The gripping side of each finger segment in a robotic hand needs a snap-on cover that leaves the joint free to fold toward it.

Use the joint's axle as datum: along y, with z toward the fingertip and +x toward the grip. The segment is a fork 18.4 mm wide and 15 deep from z = −11.5 to −4; above that its two ears are 9 mm deep, up to z = 4. A rib 1.3 mm wide and 0.9 high runs up each side at x = 0. Next to it is a groove 0.5 mm deep, reaching x = 2.8, from z = −10 to −2.5. The axle has a head 3.5 mm across and must go in from +y with this cover in place.

Pulleys between the ears take up y = ±6.65. The next segment bends 101° toward you. It turns on a tongue up to 5.4 mm thick, whose front stands at x = 7.5 when the joint is straight. A notch of 2.2 mm radius is cut into that front, centred 10 mm above the axle.

Objects and fingertips press on the cover, and it must not come loose. It is removed only for repairs. 45 a year, indoors.

The folding joint needs the middle of this cover open. I cut a window 13.8 mm wide from z = −8 upward, which clears the pulleys by 0.25 mm a side. What remains is a low bridge, 3.3 mm high, and two horns beside the joint. At full bend the bridge stands in the tongue's notch, with 0.3 mm to spare.

The horns are the weak part. I hollow them only where the fork's cheeks stand, to a 1.2 mm wall. Above the fork's shoulders, in front of the ears, they keep their full 3.6 mm. The cover is printed in ABS on its seam, so the long walls lie along the layers. A half-round notch in the seam lets the axle's head pass.

Two barbs hook 0.32 mm behind the fork's surface. Their backs are square, because a load on the open side tends to spread the horns, and sloped barbs would then ride out. To take the cover off, the user spreads the horns on purpose.

It is 21 mm wide over a crowned face.

CAD program (FreeCAD, mm):

```python
"""Front cover."""

import FreeCAD as App
import Part
from FreeCAD import Vector

FIT = 0.2  # play a side between printed pieces
PITCH = 26
FORK_D = 15
FLOOR_Z = -11.5
SHOULDER_Z = -4
EAR_W = 9
EAR_TOP = 4
CATCH = (2.8, 0.5, -10, -2.5)  # groove for the covers' barbs: reach from the middle, depth, start, end
CATCH_PLAY = 0.1
BARB = 0.42
BARB_RAMP = 1.2
AXLE_HEAD = (3.5, 0.4)  # diameter, thickness
PIN_D = 1.5
PIN_Z = -6.8
COVER_W = 21
COVER_D = (19.6, 17.2)  # over the crown, at the sides
COVER_Z = (-11.3, 4, 13.3)  # bottom, start of the rounding, top
COVER_CORNER = 1.2
COVER_TAPER = 1
COVER_WALL = 1.2
COVER_PLAY = 0.05
COVER_BRIDGE_Z = -8
COVER_WINDOW = 13.8
SEAM = 1.6


def outline(points):
    """A closed face through points."""
    return Part.Face(Part.makePolygon(points + [points[0]]))


def tangent_arc(start, end, tangent):
    """An arc from start to end that leaves start along the unit vector tangent."""
    chord = end - start
    length = chord.Length
    chord.normalize()
    middle = start + (tangent + chord) * (length / 2 / (1 + tangent.dot(chord)))
    return Part.Arc(start, middle, end).toShape()


def cover_section(z, crown, side, half):
    """The half on +x of a phalanx's section: flat sides and a crowned face."""
    sides = Part.makePolygon([Vector(side, -half, z), Vector(SEAM / 2, -half, z), Vector(SEAM / 2, half, z), Vector(side, half, z)])
    face = Part.Arc(Vector(side, half, z), Vector(crown, 0, z), Vector(side, -half, z)).toShape()
    return Part.Face(Part.Wire(sides.Edges + [face]))


def arch(half, spring, top, taper):
    """An upright band, 2 x half wide, whose sides curve in by taper between the heights spring and top."""
    left, right = Vector(0, -half, spring), Vector(0, half, spring)
    top_left, top_right = Vector(0, taper - half, top), Vector(0, half - taper, top)
    up = Vector(0, 0, 1)
    base = Part.makePolygon([left, Vector(0, -half, 2 * FLOOR_Z), Vector(0, half, 2 * FLOOR_Z), right])
    return Part.Face(Part.Wire(base.Edges + [
        tangent_arc(right, top_right, up),
        Part.LineSegment(top_right, top_left).toShape(),
        tangent_arc(left, top_left, up),
    ]))


def barbs():
    """The two barbs inside a cover, with a lead-in toward the seam. Their backs slope at 45 degrees, so that a pull of 30 N takes the cover off;
    those of the open front cover are square, as a fingertip spreads its horns."""
    reach, _, start, end = CATCH
    wall = COVER_W / 2 - COVER_WALL
    root = reach - CATCH_PLAY
    part = outline([
        Vector(SEAM / 2, wall, start),
        Vector(SEAM / 2 + BARB_RAMP, wall - BARB, start),
        Vector(root, wall - BARB, start),
        Vector(root, wall, start),
    ]).extrude(Vector(0, 0, end - start))
    part = part.common(outline([
        Vector(0, wall, start),
        Vector(0, wall, end),
        Vector(0, wall - BARB, end - BARB),
        Vector(0, wall - BARB, start + BARB),
    ]).extrude(Vector(root, 0, 0)))
    # splits each barb; only a back cover needs this gap, for a spring pin's end
    gap = PIN_D + 0.3
    part = part.cut(Part.makeBox(FORK_D, COVER_W, gap, Vector(-FORK_D / 2, -COVER_W / 2, PIN_Z - gap / 2)))
    return part.Solids + part.mirror(Vector(0, 0, 0), Vector(0, 1, 0)).Solids


bottom, spring, top = COVER_Z
crown, edge = COVER_D[0] / 2, spring

part = cover_section(bottom, crown, COVER_D[1] / 2, COVER_W / 2).extrude(Vector(0, 0, top - bottom))
corners = [e for e in part.Edges if e.BoundBox.ZLength > 1 and e.CenterOfMass.x > SEAM / 2 + 1]
part = part.makeFillet(COVER_CORNER, corners)
part = part.common(arch(COVER_W / 2, spring, top, COVER_TAPER).extrude(Vector(crown + 1, 0, 0)))

# window between the horns
window = Part.makeBox(crown + 1, COVER_WINDOW, PITCH, Vector(0, -COVER_WINDOW / 2, COVER_BRIDGE_Z))
window = window.makeFillet(1.5, [e for e in window.Edges if e.BoundBox.XLength > 1])
part = part.cut(window)

# rounding of the tip
y = -COVER_W
tip = tangent_arc(Vector(SEAM / 2, y, top), Vector(crown, y, edge), Vector(1, 0, 0))
around = Part.makePolygon([
    Vector(crown, y, edge),
    Vector(crown + 1, y, edge),
    Vector(crown + 1, y, top + 1),
    Vector(SEAM / 2, y, top + 1),
    Vector(SEAM / 2, y, top),
])
part = part.cut(Part.Face(Part.Wire([tip] + around.Edges)).extrude(Vector(0, 2 * COVER_W, 0)))

# room for the cheeks alone: round them the horns stay thick
inside = COVER_W / 2 - COVER_WALL
for width, height in (
    (FORK_D + 2 * COVER_PLAY, SHOULDER_Z + FIT - bottom),
    (EAR_W + 2 * FIT, EAR_TOP + FIT - bottom),
):
    part = part.cut(Part.makeBox(width, 2 * inside, height, Vector(-width / 2, -inside, bottom)))

# the axle passes the seam on this side
part = part.cut(Part.makeCylinder(AXLE_HEAD[0] / 2 + FIT / 2, COVER_W, Vector(0, 0, 0), Vector(0, 1, 0)))

part = part.multiFuse(barbs())

result = part.removeSplitter()
Part.show(result)
```
